- Joins a belt pulley inside a mower's housing to a drive wheel outside. Four per mower, 16,000 a year.
- Datum: the pulley's outboard face; positions outboard, in mm.
- Pulley: −12 to 0, bore 8.1 with one flat 3.05 from the axis. A loose flange, 1 thick, lies inboard of it; both need holding.
- Ball bearings 10 × 22 × 6 at 2.5 to 8.5 and 12.5 to 18.5, with a spacer between them. The shaft goes in from outside and must not shift either way.
- Lip seal for a 10 shaft: 20.5 to 27.5.
- Wheel hub: 28.3 to 42, bore 10.08 with two flats 8.08 apart. An M4 screw from outside holds the wheel.
- Torque 4 N m at peak; belt pull 280 N at −6.7; wheel load 110 N.
- Wet grass outside the seal.

This is a stepped shaft 58 mm long, turned in stainless 303: it cuts freely and won't rust under the seal's lip. The inner end is 8 mm with one flat. The step up to 10 mm stops the pulley, and a clip in a 6 mm groove holds pulley and flange on.

Both bearing seats are cut in one chucking and ground to 10.005 mm, a light press fit. A 13 mm collar stops against the outer bearing as the shaft is pressed in; a clip beside the inner bearing holds it the other way.

The flatted end is weakest where it meets the step. Taken as 7 mm round, it sees 16 × 4,000/(π × 7³) = 59 MPa of shear at peak torque, and the belt, 6.7 mm away, adds about 56 MPa of bending. Together that is under 120 MPa, well below yield.

Outside the seal, flats 8 mm apart drive the wheel, and the end is tapped M4, 10 mm deep.

CAD program (CadQuery, mm):

```python
"""Axle. Z points outboard; the pulley's outboard face is at z = 116."""

import cadquery as cq

SIDES = (1, -1)  # the wheel's two flats, on +Y and -Y
AXLE_D = 10
AXLE_FLATS = 8
AXLE_IN, AXLE_SHOULDER, AXLE_HUB, AXLE_OUT, COLLAR_D = 100, 116, 144, 158, 13
AXLE_SEAT = 10.005  # k6, for the bearings' inner rings
BEARING_W = 6
BEARING_X = (118.5, 128.5)
PULLEY_W = 12
SHAFT_D = 8
SHAFT_FLAT = 3
LOOSE_FLANGE_T = 1


def turned(points):
    """A solid of revolution about Z from its half section (radius, z)."""
    return cq.Workplane("XZ").polyline(points).close().revolve(360, (0, 0), (0, 1))


def ring(bore, outside, z0, z1):
    return cq.Workplane("XY", origin=(0, 0, z0)).circle(outside / 2).circle(bore / 2).extrude(z1 - z0)


AXLE_GROOVES = [(6, AXLE_SHOULDER - PULLEY_W - LOOSE_FLANGE_T - 1, 0.75), (8, BEARING_X[0] - 1.15, 1.05)]  # diameter, start, width: DIN 6799 6 and 8
AXLE_COLLAR = (BEARING_X[1] + BEARING_W, BEARING_X[1] + BEARING_W + 1.5)
AXLE_THREAD = (4, 10, 13)  # M4, depth of thread and of hole

r, seat, s, (d, _, deep) = AXLE_D / 2, AXLE_SEAT / 2, SHAFT_D / 2, AXLE_THREAD
axle = turned([
    (0, AXLE_IN), (s - 0.4, AXLE_IN), (s, AXLE_IN + 0.4), (s, AXLE_SHOULDER),
    (seat - 0.4, AXLE_SHOULDER), (seat, AXLE_SHOULDER + 0.4), (seat, AXLE_COLLAR[0]),
    (COLLAR_D / 2, AXLE_COLLAR[0]), (COLLAR_D / 2, AXLE_COLLAR[1]), (r, AXLE_COLLAR[1]),
    (r, AXLE_OUT - 0.6), (r - 0.6, AXLE_OUT), (0, AXLE_OUT),
])
for groove, z, wide in AXLE_GROOVES:
    axle = axle.cut(ring(groove, 12, z, z + wide))

shaft_flat = (
    cq.Workplane("XY", origin=(0, 0, AXLE_IN))
    .center(0, (SHAFT_FLAT + 6) / 2)
    .rect(12, 6 - SHAFT_FLAT)
    .extrude(AXLE_SHOULDER - AXLE_IN)
)
hub_flats = (
    cq.Workplane("XY", origin=(0, 0, AXLE_HUB))
    .pushPoints([(0, side * (AXLE_FLATS / 2 + 6) / 2) for side in SIDES])
    .rect(12, 6 - AXLE_FLATS / 2)
    .extrude(AXLE_OUT - AXLE_HUB)
)
thread = turned([
    (0, AXLE_OUT), (d / 2, AXLE_OUT), (d / 2, AXLE_OUT - AXLE_THREAD[1]),
    (1.65, AXLE_OUT - AXLE_THREAD[1]), (1.65, AXLE_OUT - deep), (0, AXLE_OUT - deep - 0.6),
])

result = axle.cut(shaft_flat).cut(hub_flats).cut(thread)
```
